At the root of each gripper finger a lead runs through an open duct in a bracket. This part closes the duct and also hides two mounting screws inside it, so it comes off whenever a finger is changed. 450 a year are needed.

- Bracket face: flat, 17 mm wide, from −11.7 to +19.5 mm along its length.
- Duct: 10 mm wide, from −1.5 to +17.5 mm.
- Threads in the bracket: M1.6, 4 mm deep, 6.6 mm either side of the middle, at −5.5 and +17.5 mm.
- The outside is handled and passes close to workpieces, so nothing may stand out.
- No load beyond a finger's push; dry room.

With no real load, the screw heads decide the thickness. An M1.6 precision head is 0.6 mm high and has to lie flush, and I want as much metal again beneath it. That makes 1.2 mm.

The plate covers the whole bracket face, 17 × 31.2 mm, so no step is left at the edges. Each screw sits in a 2.7 mm counterbore, and the outer rim has a 0.4 mm chamfer. The inside stays flat, which leaves the duct's full depth to the lead. An M1.6 × 4 screw reaches 3.4 mm into the bracket and doesn't bottom in its thread.

6061 is strong enough and takes anodising well. I mill the plate, since the flush counterbores need a cutter anyway.

The model, in build123d:

```python
"""Box cover."""

from functools import cache
from build123d import *

CLEAR = {1.6: 1.8, 2: 2.2, 2.5: 2.9, 3: 3.4, 5: 5.5, 6: 6.6}
MICRO_HEAD_H = 0.6
MICRO_BORE = 2.7
COVER_CHAMFER = 0.4
EAR_OUT = 11.7
BOX_W = 17
BOX_TOP = 19.5
BOX_COVER_T = 1.2
BOX_SCREWS = [(y, z) for z in (-5.5, 17.5) for y in (-6.6, 6.6)]
UP = (0, 0, 1)


def level(z):
    return Plane.XY.offset(z)


def on(points, z):
    return [(x, y, z) for x, y in points]


def turned(outline):
    """A solid of revolution about Z from (radius, z) corners."""
    return Solid.revolve(Face(Wire.make_polygon([(r, 0, z) for r, z in outline])), 360, Axis.Z)


def hole(mouths, out, steps):
    """Cuts a round hole at each mouth. out points away from the metal; steps are (diameter, depth) corners."""
    tool = turned([(0, -steps[0][1]), *((d / 2, -depth) for d, depth in steps), (0, -steps[-1][1])] if steps[-1][0] else
                  [(0, -steps[0][1]), *((d / 2, -depth) for d, depth in steps)])
    add([Plane(mouth, z_dir=out).location * tool for mouth in mouths], mode=Mode.SUBTRACT)


def counterbored(mouths, out, size, bore, sink, depth):
    hole(mouths, out, [(bore, 0), (bore, sink), (CLEAR[size], sink), (CLEAR[size], depth)])


def slab(outline, z0, z1, mode=Mode.ADD):
    extrude(level(z0) * outline, z1 - z0, dir=UP, mode=mode)


def break_rim(part, axis, end, size):
    chamfer(part.faces().filter_by(axis).sort_by(axis)[end].outer_wire().edges(), size)


def panel(x, y, corner=0):
    with BuildSketch() as sketch:
        with Locations((sum(x) / 2, sum(y) / 2)):
            Rectangle(x[1] - x[0], y[1] - y[0])
        if corner:
            fillet(sketch.vertices(), corner)
    return sketch.sketch


def span(width, middle=0):
    return middle - width / 2, middle + width / 2


@cache
def make_box_cover():
    """Its inside lies on z = 0, its Y along the length of the bracket face."""
    with BuildPart() as cover:
        slab(panel(span(BOX_W), (-EAR_OUT, BOX_TOP)), 0, BOX_COVER_T)
        break_rim(cover, Axis.Z, -1, COVER_CHAMFER)
        counterbored(on(BOX_SCREWS, BOX_COVER_T), UP, 1.6, MICRO_BORE, MICRO_HEAD_H, BOX_COVER_T)
    return cover.part


result = make_box_cover()
```
